- We need 50,000 a year of the removable front half of a handlebar clamp on a bicycle stem.
- Measure from the bar's axis: X forward, Y along the bar, Z up.
- The bar is 31.8 mm in diameter and parallel for 45 mm. The plate presses it back into a half-round cradle whose front faces lie at X = -1. Plate and cradle must not touch, however hard the bolts are pulled.
- Four M5 × 20 bolts run along X at Y ±12.5, Z ±20, into threads that start at the cradle's faces and need 7.5 mm of engagement. Heads are 8 mm across and 5.5 mm high, over washers of the same width, 1 mm thick.
- Each bolt pulls 5 kN. Riding adds up to 1,600 N from the bar, forward and down at 45°.
- Riders take the plate off and refit it at home, and must see that the bar is centred.
- Rain, mud and sweat; repeated loading for years.

The bolts press the plate on the bar with 20 kN, far above the 1,600 N from riding, so tightening governs its strength. It is forged in aluminium 6061-T6, with the window formed in the dies, then bored and drilled.

Two straps, about 4 mm thick at the crown, run over the bar in line with the bolts. Bridges at least 2 mm thick join them, and the window between, about 6.5 × 20 mm after draft, shows the bar's centre. The plate is symmetric both ways, so it can't be refitted wrongly.

Its joint faces lie at X = 1, which leaves a 2 mm gap to the cradle. The washers sit 8.5 mm in front of those faces, so the bolts engage 8.5 mm of thread. The 10 mm counterbores have a 1 mm radius round the floor, because that corner is the most stressed place and only 2.2 mm from the seat. Holes of 5.5 mm take up scatter in the bolt pattern. The seat is bored to 31.85 mm to allow for paint.

The model, in FreeCAD:

```python
"""Faceplate, from its joint faces: X = 0 here is X = 1 from the bar's axis."""

from math import cos, radians, sin, tan

import FreeCAD as App
import Part
from FreeCAD import Vector

BAR_D = 31.8  # seat for a 31.8 oversize handlebar
PAINT = 0.025
SEAT_D = BAR_D + 2 * PAINT  # as bored: the seat is painted, and is then the bar's size
DRAFT, POCKET_DRAFT, EASE = 3, 5, 0.5
GAP = 2  # between the joint faces with a bar in place
CLAMP_HALF, BOLT_Y, BOLT_Z, LUG_R, EDGE_R = 20, 12.5, 20, 6.25, 1.5
OUTER_FLANK, INNER_FLANK, SHOULDER_R, SADDLE_Z, SADDLE_R = 15, 35, 4, 18, 4.5
CROWN_X, CROWN_R, CROWN_IN, CROWN_OUT, BEVEL = 19, 36, 7, 14.5, 30
BRIDGE_Y, BRIDGE_Z, FRONT_HALF = 3.5, 15, 18
WINDOW_W, WINDOW_H, WINDOW_R = 7, 21, 3
WINDOW_EASE = 0.8  # on the bar's side
PLATE_SEAT = 8.5  # floor under the heads
CLEAR_D = 5.5
RECESS_D, RECESS_R = 10, 1  # DIN 974-1 counterbore for M5
BOLTS = [(y, z) for z in (BOLT_Z, -BOLT_Z) for y in (-BOLT_Y, BOLT_Y)]


def slope(angle):
    return tan(radians(angle))


def rounded(corners):
    """A closed wire around the corners, each given as a point and its radius (0 for sharp)."""
    bends = []
    for i, (point, radius) in enumerate(corners):
        if not radius:
            bends.append((point,))
            continue
        before = (corners[i - 1][0] - point).normalize()
        after = (corners[(i + 1) % len(corners)][0] - point).normalize()
        half_angle = before.getAngle(after) / 2
        setback = radius / tan(half_angle)
        middle = (before + after).normalize() * (radius / sin(half_angle) - radius)
        bends.append((point + before * setback, point + middle, point + after * setback))
    edges = []
    for bend, following in zip(bends, bends[1:] + bends[:1]):
        if len(bend) == 3:
            edges.append(Part.Arc(*bend).toShape())
        edges.append(Part.LineSegment(bend[-1], following[0]).toShape())
    return Part.Wire(edges)


def clamp_outline(half, lug_r=LUG_R, saddle=SADDLE_Z, side_points=()):
    """The bar clamp from the front: four lugs, and a saddle between each pair."""
    outer, inner = 90 - OUTER_FLANK, INNER_FLANK - 90
    # the flanks of a lug meet at a peak, which the lug's radius rounds off
    reach, lean = lug_r / cos(radians((outer - inner) / 2)), radians((outer + inner) / 2)
    peak_y, peak_z = BOLT_Y + reach * sin(lean), BOLT_Z + reach * cos(lean)
    shoulder = peak_z - (half - peak_y) * slope(outer)
    foot = peak_y + (peak_z - saddle) / slope(inner)
    quarter = [
        (half, shoulder, SHOULDER_R),
        (peak_y, peak_z, lug_r),
        (foot, saddle, SADDLE_R),
    ]
    upper = quarter + [(-y, z, r) for y, z, r in reversed(quarter)]
    points = upper + [(y, -z, r) for y, z, r in reversed(upper)]
    points += [(half, z, 0) for z in side_points]
    return rounded([(Vector(0, y, z), r) for y, z, r in points])


def recess():
    """The room for the bolts' heads, standing on its floor."""
    rooms = []
    for y, z in BOLTS:
        room = Part.makeCylinder(
            RECESS_D / 2, CROWN_X, Vector(PLATE_SEAT, y, z), Vector(1, 0, 0)
        )
        floor = [e for e in room.Edges if e.BoundBox.XMax < CROWN_X]
        rooms.append(room.makeFillet(RECESS_R, floor))
    return rooms


def plate_shape():
    """The solid faceplate: two crowned straps with bevelled flanks, and the lower band between them."""
    edge, axis_x = CLAMP_HALF + 2, CROWN_X - CROWN_R
    band = CROWN_X - (CROWN_IN - BRIDGE_Y) * slope(BEVEL)
    half = [
        (band, BRIDGE_Y, 2 * EDGE_R),
        (CROWN_X, CROWN_IN, 2 * EDGE_R),
        (CROWN_X, CROWN_OUT, 2 * EDGE_R),
        (CROWN_X - (edge - CROWN_OUT) * slope(BEVEL), edge, 0),
        (axis_x, edge, 0),
    ]
    points = half + [(x, -y, r) for x, y, r in reversed(half)]
    section = Part.Face(rounded([(Vector(x, y, 0), r) for x, y, r in points]))
    centre, axis = Vector(axis_x, 0, 0), Vector(0, 1, 0)
    crown = section.revolve(centre, axis, 180)
    crown.rotate(centre, axis, -90)

    deep = CROWN_X + 1
    # the extra point on one outline makes the loft join the two along rays from the middle
    back = clamp_outline(CLAMP_HALF, side_points=[0])
    front = clamp_outline(FRONT_HALF, LUG_R - deep * slope(DRAFT), BRIDGE_Z)
    front.translate(Vector(deep, 0, 0))
    part = Part.makeLoft([back, front], True, True).common(crown).removeSplitter()
    # the rim of the crown: neither the crown's own arcs nor the edges that rise from the joint face
    rim = [
        e for e in part.Edges if not isinstance(e.Curve, Part.Circle) and e.BoundBox.XMin > 1
    ]
    return part.makeFillet(EDGE_R, rim)


def window():
    """The drafted opening between the straps."""
    depth = CROWN_X / 2
    outlines = []
    for x, inset in ((CROWN_X, 0), (CROWN_X - depth, depth * slope(POCKET_DRAFT))):
        y, z = WINDOW_W / 2 - inset, WINDOW_H / 2 - inset
        corners = [Vector(x, y, z), Vector(x, -y, z), Vector(x, -y, -z), Vector(x, y, -z)]
        outlines.append(rounded([(corner, WINDOW_R - inset) for corner in corners]))
    return Part.makeLoft(outlines, True, True)


def seat_face(plate):
    """The handlebar seat, the largest of the round faces."""
    return max(
        (f for f in plate.Faces if isinstance(f.Surface, Part.Cylinder)), key=lambda f: f.Area
    )


def window_edges(plate):
    """Where the window meets the seat."""
    face = seat_face(plate)
    outer = face.OuterWire
    return [e for w in face.Wires if not w.isSame(outer) for e in w.Edges]


# handlebar seat
seat = Part.makeCylinder(
    SEAT_D / 2, 3 * CLAMP_HALF, Vector(-GAP / 2, 1.5 * CLAMP_HALF, 0), Vector(0, -1, 0)
)
plate = plate_shape().cut(seat)
joint_edges = [e for f in plate.Faces if f.BoundBox.XMax < EASE for e in f.Edges]
plate = plate.makeChamfer(EASE, seat_face(plate).Edges + joint_edges)

plate = plate.cut(window())
plate = plate.makeChamfer(WINDOW_EASE, window_edges(plate))

plate = plate.cut(
    [Part.makeCylinder(CLEAR_D / 2, CROWN_X, Vector(0, y, z), Vector(1, 0, 0)) for y, z in BOLTS]
)
plate = plate.cut(recess())

result = plate
Part.show(result)
```
